The boom of our robot arm is made of two steel channels, 96 mm high, standing 124 mm apart over their outer faces. Their 2 mm flanges point inward and leave a 74 mm gap along the top. The bottom is closed by a plate. Without links across the top, the boom is far too soft in torsion.

Design that link. Five stand 120 mm apart, from 330 to 810 mm ahead of the elbow, and a sixth closes the tail 162 mm behind it. Under the first and the last of the five stands a diaphragm, to be welded to the link's front edge.

The worst torsion is 310 Nm, when the jaws are caught on the floor. A chain turnbuckle, 60 mm long, has to be reached from above between two links. The boom is welded and painted, and works in rain. Thirty pieces a year.

In torsion the channels slide lengthwise against each other, and each link is bent in its own plane. The shear flow round the box is 310,000 / (2 × 122 × 97) = 13 N/mm, so over a 120 mm pitch each link carries about 1.6 kN.

That force acts 37 mm from the middle, at the flange's edge, and gives 58 Nm. A flat plate 40 mm wide and 2 mm thick has a section modulus of 533 mm³, so it sees about 110 MPa. Mild steel yields at 235 MPa.

A wider link would be stiffer, but 40 mm leaves openings of 80 mm for the turnbuckle.

The length of 110 mm laps each flange by 18 mm and stops 7 mm short of the boom's outer faces, which leaves a ledge for the fillet weld. The piece is a plain laser-cut rectangle with 3 mm corners, in the channels' own steel and thickness.

The model, in FreeCAD:

```python
"""Boom tie."""

import FreeCAD as App
import Part
from FreeCAD import Vector

BOOM_T = 2
TIE_W = 40
PLATE_W = 110

length = TIE_W
width = PLATE_W
thickness = BOOM_T
corner = 3

piece = Part.makeBox(length, width, thickness, Vector(-length / 2, -width / 2, 0))
upright = [e for e in piece.Edges if abs(e.CenterOfMass.z - thickness / 2) < 1e-6]
result = piece.makeFillet(corner, upright)
Part.show(result)
```
